A camera head tilts between two arms; each arm needs a cover over its bearing flange, screws and wiring. Datum, in mm: the tilt axis at the head's middle, x outward, z up.

- Arm: x 43 to 53, y ±22, z −18 to 63, with a foot out to x 88 above z 53. Screw heads under the foot reach z 48 at x 81, y ±14.
- Bearing flange: 36 across on the axis, to x 60 with its screws.
- On one side an upright connector, 10 across, stands at x 71, z 15 to 51.
- A disc closes the top at z 63. Disc, arms and covers pan together about the upright axis at x 0, y 0, inside a fixed collar whose 206 bore reaches down to z 56.
- M2.5 threads in the arm's outer face: y ±18.5, z −13.
- The head swings ±90°. Its shoulder stays 34 from the axis at x 43.5, 48 at x 53, and 59 at x 76.
- No load but handling; drips. 80 a year, and one part should fit both arms.

The swinging shoulder limits the inner edge. At x 43.5 the cover's lower corner lies at y 24.5, z −20.4, which is 32 mm from the axis, so the head clears it by 2 mm. Higher up the edge widens to y 29, still inside the 34 mm that the shoulder keeps at full tilt.

Outward the cover grows from x 76 at the bottom to x 94 at the top, which encloses the connector and the arm's foot. It stops 0.2 mm under the disc. Its top corners, at x 94, y ±32, lie 99.3 mm from the pan axis, so they clear the collar by 3.7 mm.

It is the same fore and aft, so one part turned half round fits either arm.

Sintered PA12 with a 2 mm wall, painted, gives this tapered shell without a mould. Two M2.5 screws hold it through 4 mm thick seats, in slots that open to the sides. A pocket fits round the arm, and a 36.6 mm bore clears the flange. A fine line runs down beside the ridge at x 53.

CAD program (CadQuery, mm):

```python
"""Cheek cover."""

import math
import cadquery as cq

Z = cq.Vector(0, 0, 1)
CLEAR = {2.5: 2.9, 3: 3.4, 4: 4.5, 5: 5.5, 6: 6.6, 8: 9}


def grid(xs, ys, zs=(0,)):
    return [(x, y, z) for x in xs for y in ys for z in zs]


def both(size, about=0):
    return (about - size, about + size)


DISC_Z = (63, 70)
YOKE_X, YOKE_T, YOKE_HALF, YOKE_LOW = 43, 10, 22, -18
YOKE_OUT = YOKE_X + YOKE_T
CHEEK_SCREWS = grid([YOKE_OUT], both(18.5), [-13])
CHEEK_RINGS = [[(x, y, z) for x, y in [*[(x, -y) for x, y in half], *half[::-1]]] for z, half in (
    (DISC_Z[0] - 0.2, [(43.5, 29), (53, 44), (94, 32)]), (-12, [(43.5, 24.6), (53, 26), (82, 22)]), (-20.4, [(43.5, 24.5), (53, 24.6), (76, 21)]))]  # the inner edge clears the head at full tilt
CHEEK_WALL, CHEEK_SEAT_X, CHEEK_LINE = 2, 57, 0.6  # a fine line runs down the cover, beside its ridge at x 53


def block(xs, ys, zs):
    (x0, x1), (y0, y1), (z0, z1) = sorted(xs), sorted(ys), sorted(zs)
    return cq.Workplane("XY", origin=(x0, y0, z0)).box(x1 - x0, y1 - y0, z1 - z0, centered=False)


def inward(rings, wall, caps=(1, -1)):
    """Rings of a faceted skin, from the top down and anticlockwise, a wall further in. caps: how the first and last ring sink."""
    moved = []
    for i, ring in enumerate(rings):
        moved.append([])
        for j, at in enumerate(map(cq.Vector, ring)):
            along = [cq.Vector(b) - cq.Vector(a) for a, b in zip(ring, ring[1:])][max(j - 1, 0):j + 1]
            down = [cq.Vector(b[j]) - cq.Vector(a[j]) for a, b in zip(rings, rings[1:])][max(i - 1, 0):i + 1]
            normals = [a.cross(b).normalized() for a in along for b in down]
            cap = {0: caps[0], len(rings) - 1: caps[1]}.get(i)
            shift = Z * (-wall * (cap or 0))
            for n in normals * 40:
                free = n if cap is None else cq.Vector(n.x, n.y, 0)
                shift = shift + free * (max(wall - shift.dot(n), 0) / free.dot(n) / 4)
            moved[-1].append((at + shift).toTuple())
    return moved


def facets(rings):
    wires = [cq.Wire.makePolygon([cq.Vector(p) for p in ring], close=True) for ring in rings]
    return cq.Workplane(obj=cq.Solid.makeLoft(wires, True))


hollow = [[(YOKE_X - 1, *ring[0][1:]), *ring, (YOKE_X - 1, *ring[-1][1:])] for ring in inward(CHEEK_RINGS, CHEEK_WALL, (0, -1))]
room = facets(hollow)
for x, y, z in CHEEK_SCREWS:
    room = room.cut(block((x, 100), (y - math.copysign(4.5, y), y * 2), (z + 4.5, -30)))

line = block(both(CHEEK_LINE / 2, YOKE_OUT - 1), both(60), (CHEEK_SCREWS[0][2], DISC_Z[0])).cut(
    facets(inward(CHEEK_RINGS, CHEEK_LINE, (0, 0)))
)

cover = (
    facets(CHEEK_RINGS)
    .cut(room)
    .cut(line)
    .cut(block((YOKE_X - 1, YOKE_OUT), both(YOKE_HALF + 0.25), (YOKE_LOW - 0.25, DISC_Z[0])))
    .cut(cq.Workplane("YZ", origin=(YOKE_X, 0, 0)).circle(36.6 / 2).extrude(18))
)
for x, y, z in CHEEK_SCREWS:
    screw = cq.Workplane("YZ", origin=(x, y, z)).circle(CLEAR[2.5] / 2).extrude(5)
    middle = (3 * y - math.copysign(2.6, y)) / 2
    seat = (
        cq.Workplane("YZ", origin=(CHEEK_SEAT_X, middle, z))
        .slot2D(abs(y) + 2.6, 2 * 2.6)
        .extrude(100 - CHEEK_SEAT_X)
    )
    cover = cover.cut(screw).cut(seat)

result = cover
```
